Background: an oven door hinge turns on a hardened bush held between the two walls of a steel channel. This part fastens the bush there for good.

Requirements:
- Bush: 21 mm long, 7.8 mm outside, 5.2 mm bore.
- Walls: 1.5 mm thick, one at each end of the bush, 24 mm over their outer faces, each with a 5.2 mm hole in line with the bore.
- The walls must sit tight on the bush, so that it turns with them and the channel can't spread.
- With a heavy load on the open door, 4,000 N passes from the bush into the two walls.
- 130 °C, 20,000 door cycles.
- 300,000 a year.

Here clamping is what I want, so the rivet needs no shoulder. It is a plain 5 mm shank, 24 mm between its heads, through both walls and the bush. Setting it pulls the walls onto the bush's ends.

Each wall takes 2,000 N, which shears the shank at 2,000 / 19.6 = 102 MPa. The bending stays with the hard bush, so the rivet can be soft enough to set. I use 23MnB4 as drawn, unhardened, for more strength than plain low-carbon wire.

Both heads are 7 mm across and 1.4 mm high. They cover the wall's hole, and press over the bush's end face, which reaches out to 7.8 mm, so the walls are squeezed rather than dished. One head is formed in a single blow, the other at assembly; the finish is blackened.

The model, in OpenSCAD:

```openscad
// Pivot rivet.

$fn = 96;

WIDTH = 24;
WALL = 1.5;
PIVOT_RIVET = [5, 5, 7, 7, 1.4];  // clamps both walls on the bush
sizes = PIVOT_RIVET;
grip = WIDTH;
near_wall = WALL;
far_wall = 0;

shank = sizes[0];
tenon = sizes[1];
head = sizes[2];
tail = sizes[3];
high = sizes[4];

// Half section of a rivet end, with its outer rim rounded
module end_profile(diameter) {
    round_r = high / 2;
    hull() {
        square([diameter / 2, high - round_r]);
        square([diameter / 2 - round_r, high]);
        translate([diameter / 2 - round_r, high - round_r])
            circle(r = round_r);
    }
}

rotate_extrude() {
    translate([0, -grip / 2])
        square([tenon / 2, grip]);
    translate([0, far_wall - grip / 2])
        square([shank / 2, grip - near_wall - far_wall]);

    translate([0, -grip / 2])
        mirror([0, 1])
            end_profile(head);
    translate([0, grip / 2])
        end_profile(tail);
}
```
